This part is the gripping end of a robot's suction gripper. It seals on the work, gives with it, and hangs from a metal adapter.

Depths run down from the underside of the adapter's hexagon, where the part's top lies. A 9 mm stem reaches 3.5 mm, then an 11.7 mm head with a 20° nose reaches 10.5 mm. Its 4.5 mm air hole must never be choked. A loose metal ring, 18 mm outside, surrounds the top 4 mm and snaps on by hand. Its bore is 14 mm at the top, 14.9 mm from 0.85 to 2.4 mm, 14.65 mm at 2.75 mm and 15.7 mm at its foot.

Seal on 50 mm and hold 118 N at 60 kPa. Take up 15 mm of height and 15° of slope, 500,000 times, in light mineral oil. Stay within 65 mm diameter and 45 mm height. Yearly need: 100,000.

Oil and repeated bending point to nitrile rubber, 50 Shore A. At 100,000 a year a sixteen-cavity compression mould pays.

One fold, 57 mm across, keeps the height to 38 mm. Its walls are 1.2 mm below and 1.8 mm in the upper cone, which carries the pull. The lip thins to 0.5 mm, with a flat band from 50 to 53 mm.

A ring under the cone lands on the work after 19 mm. Two crossed grooves in its face keep about 18 mm² open, against 16 mm² in the adapter's hole.

In the neck, a 9.7 mm catch rib overlaps the head by 1 mm all round, inside the metal ring, which stops it spreading. An 11.0 mm rib below it seals on the head. Outside, a 15.2 mm barb snaps past the ring's 14.65 mm land, above an 18 mm shoulder.

The waist's 35.4 mm bore strips over the 51 mm core at about 45% stretch.

CAD program (build123d, mm):

```python
"""Bellows pad. Heights run up from the sealing face at z = 0; the brief's depths run down from the top, at z = 38."""

import math
from build123d import *

HEIGHT = 38
WALL = 1.2  # return cone and waist
CONE_WALL = 1.8  # even from the stop to the bead
EDGE_R = 0.5
FOLD_D = 57
FOLD_Z = 13.4
FOLD_INSIDE_R = 1.2  # lies behind the bead, so the plain walls on both sides share the bending
BEAD_W = 1.3  # the hoop that stiffens the fold
BEAD_H = 2.2
BEAD_R = 0.6
CREASE_DEPTH = 0.2
CREASE_R = 1  # blends the cone into the bead; the shut fold stretches the surface here by under 30%
SEAM_W = 0.1  # trimmed mould joint round the bead
SEAM_H = 0.4
WAIST_D = 36.5  # before rounding; wide enough to strip over the mould's core
WAIST_Z = 6.5
WAIST_R = 1
LIP_D = 53
LIP_EDGE = 0.5
SEAL_D = 50  # inner edge of the flat sealing band
NECK_D = 18
NECK_Z = 29
NECK_R = 1
COLLAR_FOOT_D = 15  # a stout foot keeps the collar from rolling in as the adapter enters
COLLAR_D = 14.3  # under the barb, clear of the ring so that it isn't dragged down
COLLAR_TOP_D = 13.5  # leaves a narrow groove inside the ring
BARB_D = 15.1  # a rounded bead, 45 degrees underneath, that keeps the ring on
BARB_DEPTH = 1.2  # below the top
ADAPTER_HEAD_D = 11.7
ADAPTER_LENGTH = 10.5
ADAPTER_HEAD_H = 7
MOUTH_D = 10.6
MOUTH_DEPTH = 1.5
CATCH_BORE = 9.7
CATCH_R = 0.2  # leaves the catching face flat
CATCH_ROOT_R = 0.3
CATCH_PLAY = 0.2  # lets the rib close behind the head
SEAL_RIB_BORE = 10.9  # before rounding
SEAL_RIB_Z = 32
SEAL_RIB_LEAD = 1.5
SEAL_RIB_BACK = 0.6
FLOOR_PLAY = 0.5  # under the adapter's nose
FLOOR_WALL = 1.5
PASSAGE_D = 7
STOP_D = 24
STOP_BORE = 19
STOP_DRAFT = 12
STOP_ROOT_R = 1.5
STOP_GIVE = 0.2  # under the 40 N with which the vacuum seats it
GROOVE_W = 3
GROOVE_H = 2
RING_H = 4
STROKE = 19  # with the stop seated; the robot must not push further
BEAD_D = FOLD_D - 2 * SEAM_W
SHOULDER_Z = HEIGHT - RING_H
BARB_Z = HEIGHT - BARB_DEPTH
NOSE_Z = HEIGHT - ADAPTER_LENGTH
CATCH_Z = NOSE_Z + ADAPTER_HEAD_H + CATCH_PLAY
SOCKET_Z = NOSE_Z - FLOOR_PLAY
ROOF_Z = SOCKET_Z - FLOOR_WALL
STOP_Z = STROKE - STOP_GIVE
WAIST = (WAIST_D / 2, WAIST_Z)
BEAD_FOOT = (BEAD_D / 2, FOLD_Z - BEAD_H / 2)
BEAD_TOP = (BEAD_D / 2, FOLD_Z + BEAD_H / 2)
CONE_FOOT = (FOLD_D / 2 - BEAD_W, FOLD_Z + BEAD_H / 2 - CREASE_DEPTH)
CONE_TOP = (NECK_D / 2, NECK_Z)


def half_section(corners):
    """A closed outline in the XZ plane through corners (radius, height) or (radius, height, fillet)."""
    with BuildSketch(Plane.XZ) as section:
        Polygon(*[corner[:2] for corner in corners], align=None)
        for r, z, *rounding in corners:
            if rounding:
                fillet(section.vertices().sort_by_distance((r, z, 0))[0], *rounding)
    return section.sketch


def inner_line(lower, upper, wall):
    """The line one wall inside the cone that rises from lower to upper."""
    along = (Vector(upper) - Vector(lower)).normalized()
    return Axis(Vector(lower) + along.rotate(Axis.Z, 90) * wall, along)


def circles(part, diameter):
    """The round edges of that diameter."""
    return part.edges().filter_by(GeomType.CIRCLE).filter_by(lambda edge: math.isclose(2 * edge.radius, diameter))


# Skirt, waist, return cone, bead, upper cone, neck, and the collar with its barb
barb_tip = BARB_D / 2 + EDGE_R * (math.sqrt(2) - 1)  # before rounding
outside = half_section([
    (0, 0),
    (LIP_D / 2, 0),
    (LIP_D / 2, LIP_EDGE),
    (*WAIST, WAIST_R),
    (*BEAD_FOOT, BEAD_R),
    (*BEAD_TOP, BEAD_R),
    (*CONE_FOOT, CREASE_R),
    (*CONE_TOP, NECK_R),
    (NECK_D / 2, SHOULDER_Z, EDGE_R),
    (COLLAR_FOOT_D / 2, SHOULDER_Z, EDGE_R),
    (COLLAR_D / 2, BARB_Z - (barb_tip - COLLAR_D / 2), EDGE_R),
    (barb_tip, BARB_Z, EDGE_R),
    (COLLAR_TOP_D / 2, HEIGHT, EDGE_R),
    (0, HEIGHT),
])

# Air chamber, outside and inside the stop; the skirt thins from the waist to its edge
draft = math.tan(math.radians(STOP_DRAFT))
upper_cone = inner_line(CONE_FOOT, CONE_TOP, CONE_WALL)
return_cone = inner_line(WAIST, BEAD_FOOT, WALL)
waist = return_cone.intersect(Axis((0, WAIST_Z), (1, 0)))
fold = return_cone.intersect(upper_cone)
stop_root = upper_cone.intersect(Axis((STOP_D / 2, STOP_Z), (draft, 1)))
chamber = half_section([
    (0, 0),
    (SEAL_D / 2, 0),
    (waist.X, waist.Y, WAIST_R + WALL),
    (fold.X, fold.Y, FOLD_INSIDE_R),
    (stop_root.X, stop_root.Y, STOP_ROOT_R),
    (STOP_D / 2, STOP_Z, EDGE_R),
    (STOP_BORE / 2, STOP_Z, EDGE_R),
    (STOP_BORE / 2 - draft * (ROOF_Z - STOP_Z), ROOF_Z, STOP_ROOT_R),
    (0, ROOF_Z),
])

# Air passage, recess for the adapter's head, sealing rib, catch rib and mouth
socket = half_section([
    (0, ROOF_Z),
    (PASSAGE_D / 2, ROOF_Z),
    (PASSAGE_D / 2, SOCKET_Z, EDGE_R),
    (ADAPTER_HEAD_D / 2, SOCKET_Z, EDGE_R),
    (ADAPTER_HEAD_D / 2, SEAL_RIB_Z - SEAL_RIB_BACK, EDGE_R),
    (SEAL_RIB_BORE / 2, SEAL_RIB_Z, EDGE_R),
    (ADAPTER_HEAD_D / 2, SEAL_RIB_Z + SEAL_RIB_LEAD, EDGE_R),
    (ADAPTER_HEAD_D / 2, CATCH_Z, CATCH_ROOT_R),
    (CATCH_BORE / 2, CATCH_Z, CATCH_R),
    (CATCH_BORE / 2, HEIGHT - MOUTH_DEPTH, EDGE_R),
    (MOUTH_D / 2, HEIGHT),
    (0, HEIGHT),
])

with BuildPart() as pad:
    revolve(outside, Axis.Z)

    # Seam on the bead
    with Locations((0, 0, FOLD_Z)):
        Cylinder(FOLD_D / 2, SEAM_H)

    revolve(chamber, Axis.Z, mode=Mode.SUBTRACT)
    revolve(socket, Axis.Z, mode=Mode.SUBTRACT)
    fillet(circles(pad, MOUTH_D) + circles(pad, PASSAGE_D).sort_by(Axis.Z)[:1], EDGE_R)

    # Air grooves across the stop's face
    for plane in (Plane.XZ, Plane.YZ):
        with BuildSketch(plane), Locations((0, STOP_Z)):
            SlotOverall(2 * GROOVE_H, GROOVE_W, rotation=90)
        extrude(amount=stop_root.X + STOP_ROOT_R, both=True, mode=Mode.SUBTRACT)

result = pad.part
```
